- Takes torque between a cam in the right hip pod of a walking exoskeleton and the link to the thigh.
- Datum: hip axis; x along the arm, y toward the wearer's front.
- Cam, on the outer face: two 3 mm pins 9.3 mm from the axis, on a line turned 28° from x toward the rear; two M3 countersunk screws at the same radius, square to that line. A flanged bush of 10 mm passes through on the axis; its flange, 15 mm across and 1 mm thick, lies on the body side, over the inner edges of the screws' heads, and the bend under it needs a 12 mm mouth.
- Thigh link: a groove 10.1 mm wide, turned 45° to the front, with M3 countersunk screws at (61.7, 4.2) and (72.3, 14.8).
- It leaves the pod through a slot 4.4 mm high. Inside, castings lie 4.2 mm inboard of the cam's face.
- Rubber stops meet its edges squarely at 31.5 and 35 mm.
- Load: 3.3 N m each stride. A 60 N knock, 350 mm from the axis, must not bend it.
- 10,000 a year.

The slot leaves room for a flat plate, and a flat plate can be stamped, so I take 3 mm and keep 0.7 mm free on each side. In daily use the torque puts only 3,300/72 = 46 MPa in the 12 mm shank. The knock decides the steel: 21 N m gives 290 MPa there, and the 17 N m left at the tab's first screw hole gives about 380, which would bend mild steel. Hardened 42CrMo4 takes it with a wide margin.

The hub is R14, which leaves metal outside the pins and screws at 9.3 mm. From it the shank runs with straight, parallel edges past both stops, so each rubber is met flat. At 57.5 mm it turns 45° into a tab 10 mm wide, which the link's groove keys; the screws there only hold it in.

All four screws are countersunk from the body side. Their heads lie flush and pass 1.2 mm clear of the castings. The bush's bore is 10.2 mm, opened to 12 at the mouth.

CAD program (build123d, mm):

```python
"""Right arm. It is drawn as the left one, with y toward the rear, and mirrored at the end, which turns y to the front.

z points away from the body; z = 0 is the middle of the plate, 1.5 mm inboard of the cam's face.
"""

import functools
import math
from build123d import *

COUNTERSINK_D = 6.8
SUNK_HOLE = 3.2
STANCE = 14  # degrees by which the thighs stand forward of upright as drawn: 11 for a thick thigh, 17 for the slimmest
EXTENSION = 35
BUSH_OD = 10
BUSH_FLANGE_T = 1
BUSH_CHAMFER = BUSH_FLANGE_T  # in cam and arm, it clears the bend under the flange of a wrapped bush, ISO 3547
BUSH_MOUTH_D = BUSH_OD + 2 * BUSH_CHAMFER
CAM_FOOT = 30  # degrees of flexion from the upright thigh at which the cam begins to lift its roller
CAM_NOSE = 20
CAM_RISE = CAM_FOOT + EXTENSION
CAM_LOBE = CAM_RISE + CAM_NOSE
CAM_ANGLE = CAM_FOOT - STANCE - CAM_LOBE  # of the cam's lobe, from the line of the pod's tail
CAM_PIN_R = 9.3
CAM_PIN_D = 3
ARM_ANGLE = -97  # from the same line; only the 28 degrees between cam and arm count here
ARM_T = 3
ARM_W = 12
ARM_HUB_R = 14
ARM_ELBOW = 57.5
ARM_BEND = 45
ARM_BORE = BUSH_OD + 0.2
TAB_W, TAB_L, TAB_HOLE = 10, 25.5, 6
KNUCKLE_PITCH = 15
KNUCKLE_SCREWS = [(0, 0), (KNUCKLE_PITCH, 0)]


def sin(degrees):
    return math.sin(math.radians(degrees))


def cos(degrees):
    return math.cos(math.radians(degrees))


def tan(degrees):
    return math.tan(math.radians(degrees))


def polar(length, degrees):
    return Vector(length * cos(degrees), length * sin(degrees))


def bearing(way):
    return math.degrees(math.atan2(way.Y, way.X))


def meet(a, a_heading, b, b_heading):
    """Where two lines cross."""
    return a + polar((b - a).cross(polar(1, b_heading)).Z / sin(b_heading - a_heading), a_heading)


class Course:
    """A line in plan: straights (a length) and arcs (radius, degrees; positive turns left)."""

    def __init__(self, start, heading, moves):
        self.start, self.heading, self.moves = start, heading, moves
        self.lengths = [m[0] * math.radians(abs(m[1])) if isinstance(m, tuple) else m for m in moves]
        self.length = sum(self.lengths)

    @classmethod
    def through(cls, corners, radii):
        """From the first corner to the last, with a radius at each one between."""
        ways = [b - a for a, b in zip(corners, corners[1:])]
        turns = [(bearing(b) - bearing(a) + 180) % 360 - 180 for a, b in zip(ways, ways[1:])]
        cuts = [0, *(r * tan(abs(turn) / 2) for r, turn in zip(radii, turns)), 0]
        moves = [ways[0].length - cuts[1]]
        for k, arc in enumerate(zip(radii, turns), 1):
            moves += [arc, ways[k].length - cuts[k] - cuts[k + 1]]
        return cls(corners[0], bearing(ways[0]), moves)

    def at(self, run, aside=0):
        """The point so far along and so far to the left, and the heading there."""
        point, heading = self.start, self.heading
        for move, length in zip(self.moves, self.lengths):
            step = min(run, length)
            if isinstance(move, tuple):
                turn = move[1] * step / length
                point, heading = point + polar(2 * move[0] * sin(abs(turn) / 2), heading + turn / 2), heading + turn
            else:
                point += polar(step, heading)
            run -= step
        return point + polar(aside, heading + 90), heading

    def edges(self, aside=0):
        edges, run = [], 0
        for move, length in zip(self.moves, self.lengths):
            a, middle, b = (self.at(run + length * share, aside)[0] for share in (0, 0.5, 1))
            edges.append(Edge.make_three_point_arc(a, middle, b) if isinstance(move, tuple) else Edge.make_line(a, b))
            run += length
        return edges

    def ribbon(self, right, left):
        """The face between two lines beside the course."""
        ends = [Edge.make_line(self.at(run, right)[0], self.at(run, left)[0]) for run in (0, self.length)]
        face = Face(Wire(self.edges(right) + self.edges(left) + ends))
        return face if face.normal_at().Z > 0 else -face

    def across(self, run):
        """The upright plane across the course: x to the left, y up."""
        point, heading = self.at(run)
        return Plane(point, x_dir=polar(1, heading + 90), z_dir=polar(1, heading))


def outline(corners):
    """The edges through corners (x, y, radius)."""
    points = [Vector(x, y) for x, y, _ in corners]
    start = points[0] + (points[-1] - points[0]).normalized() * corners[0][2] * tan((points[0] - points[-1]).get_angle(points[1] - points[0]) / 2)
    course = Course.through([start, *points, start], [r for _, _, r in corners])
    return Course(start, course.heading, course.moves[1:]).edges()


def rounded(corners):
    face = Face(Wire(outline(corners)))
    return face if face.normal_at().Z > 0 else -face


OVER = Rot(180, 0, 0)
CAM_PINS, CAM_SCREWS = [(CAM_PIN_R, 0), (-CAM_PIN_R, 0)], [(0, CAM_PIN_R), (0, -CAM_PIN_R)]


def arm_outline():
    """Corners of the arm: hub, shank, elbow and the tab that the thigh link is screwed to."""
    elbow, half, tab = Vector(ARM_ELBOW, 0), ARM_W / 2, TAB_W / 2
    end = elbow + polar(TAB_L, -ARM_BEND)
    outer, inner = (meet(Vector(0, up * half), 0, elbow + polar(up * tab, 90 - ARM_BEND), -ARM_BEND) for up in (1, -1))
    tips = [end + polar(up * tab, 90 - ARM_BEND) for up in (1, -1)]
    hub = [(ARM_HUB_R + 8, -half, 8), (ARM_HUB_R / 4, -ARM_HUB_R, 12), (-ARM_HUB_R, -ARM_HUB_R, ARM_HUB_R - 0.1)]
    return hub + [(x, -y, r) for x, y, r in hub[::-1]] + [(outer.X, outer.Y, 10), *((p.X, p.Y, 1.5) for p in tips), (inner.X, inner.Y, 4)]


def arm_holes():
    """x and y of the two pins, and of the four screws: two into the cam, two into the thigh link."""
    pins, screws = ([Vector(*p).rotate(Axis.Z, CAM_ANGLE - ARM_ANGLE) for p in places] for places in (CAM_PINS, CAM_SCREWS))
    screws += [Vector(ARM_ELBOW, 0) + polar(TAB_HOLE + run, -ARM_BEND) for run, _ in KNUCKLE_SCREWS]
    return [[(p.X, p.Y) for p in places] for places in (pins, screws)]


@functools.cache
def make_left_arm():
    pins, screws = arm_holes()
    with BuildPart() as arm:
        extrude(rounded(arm_outline()), ARM_T / 2, both=True)
        with Locations(Pos(0, 0, -ARM_T / 2) * OVER):
            CounterSinkHole(ARM_BORE / 2, BUSH_MOUTH_D / 2, counter_sink_angle=90)
        with Locations(*pins):
            Hole(CAM_PIN_D / 2)
        with Locations(*[Pos(x, y, -ARM_T / 2) * OVER for x, y in screws]):
            CounterSinkHole(SUNK_HOLE / 2, COUNTERSINK_D / 2, counter_sink_angle=90)
    return arm.part


result = mirror(make_left_arm(), Plane.XZ)
```
